A small holder that keeps a lift-up flap shut by magnet. The flap closes against a frame profile, and two of these sit on the profile's upper face.

Datum: the middle line of the profile's slot, at its upper face.
- Slot: 8.2 mm wide, lips 2.1 mm thick, wider room below that takes M4 nuts.
- The flap carries a steel screw, 6 mm across. When shut, its tip stops 7 mm in front of the datum and 8 mm above it, pointing backward.
- The magnet is a disc, 6 mm across and 3 mm thick, and must meet that tip squarely.
- A nut on the flap comes to 9 mm in front of the datum; stay behind it.
- Pulling the flap open draws on the magnet with up to 10 N.
- It must not twist on the profile, and its place along the slot must be adjustable.

Quantity: 100 a year.

At 100 a year a mould makes no sense, and the shape is small and blocky, so I print it in PA12 powder.

The magnet's block is 12 mm wide, 14 deep and 13 high. Its front face lies 7 mm in front of the slot's middle, exactly where the screw's tip stops. The magnet is glued into a pocket 6.3 mm across and 3 deep, centred 8 mm up, so it ends flush.

An M4 screw into a slot nut holds the piece. It can't sit under the magnet, so it goes 11 mm to the side, through a 4 mm foot; its head clears the block by 1.2 mm. Loosening it lets the catch slide along the profile.

With one screw off to the side, the magnet's pull would turn the catch. A tongue 7.8 mm wide and 1.5 deep under the block drops between the slot's lips and stops that, with 0.2 mm of play on each side.

The model, in FreeCAD:

```python
"""Flap catch. On the sill; the origin is its screw, in the middle of the slot."""

import FreeCAD as App
import Part
from FreeCAD import Vector

BACK = Vector(0, 1, 0)
UP = Vector(0, 0, 1)
BOTH = (-1, 1)
CLEAR = {3: 3.4, 4: 4.5, 5: 5.5, 6: 6.6, 8: 9, 12: 13}  # clearance holes
PRINT_PLAY = 0.3
WIDTH = 430  # across and deep
BAR = 30  # slotted profile 30 x 30, slot 8
HALF = WIDTH / 2
MID = (WIDTH - BAR) / 2
SLOT = 8.2
Z_SILL = 535
SHEET = 2
FLAP_HINGE_X = 134
FLAP_STUDS = [(s * FLAP_HINGE_X, 558) for s in BOTH]
FLAP_CATCH_Y, FLAP_CATCH_SCREW, SILL_TOP = -HALF - SHEET + 10, 11, Z_SILL + BAR / 2  # the magnets meet the studs' tips
TONGUE = (SLOT - 0.4, 1.5)  # keeps a catch from turning in the slot


def about(size, middle=0):
    return middle - size / 2, middle + size / 2


def block(x, y, z):
    """A box from its spans along x, y and z."""
    corner = Vector(min(x), min(y), min(z))
    return Part.makeBox(abs(x[1] - x[0]), abs(y[1] - y[0]), abs(z[1] - z[0]), corner)


front, high = FLAP_CATCH_Y + MID, FLAP_STUDS[0][1] - SILL_TOP
catch = block((-5.5, FLAP_CATCH_SCREW), (front, -front), (0, 4)).multiFuse([
    block(about(12, FLAP_CATCH_SCREW), (front, -front), (0, high + 5)),
    block(about(12, FLAP_CATCH_SCREW), about(TONGUE[0]), (-TONGUE[1], 0)),
]).removeSplitter()
catch = catch.cut(Part.makeCylinder(CLEAR[4] / 2, 4, Vector(0, 0, 0), UP))
catch = catch.cut(Part.makeCylinder((6 + PRINT_PLAY) / 2, 3, Vector(FLAP_CATCH_SCREW, front, high), BACK))

result = catch
Part.show(result)
```
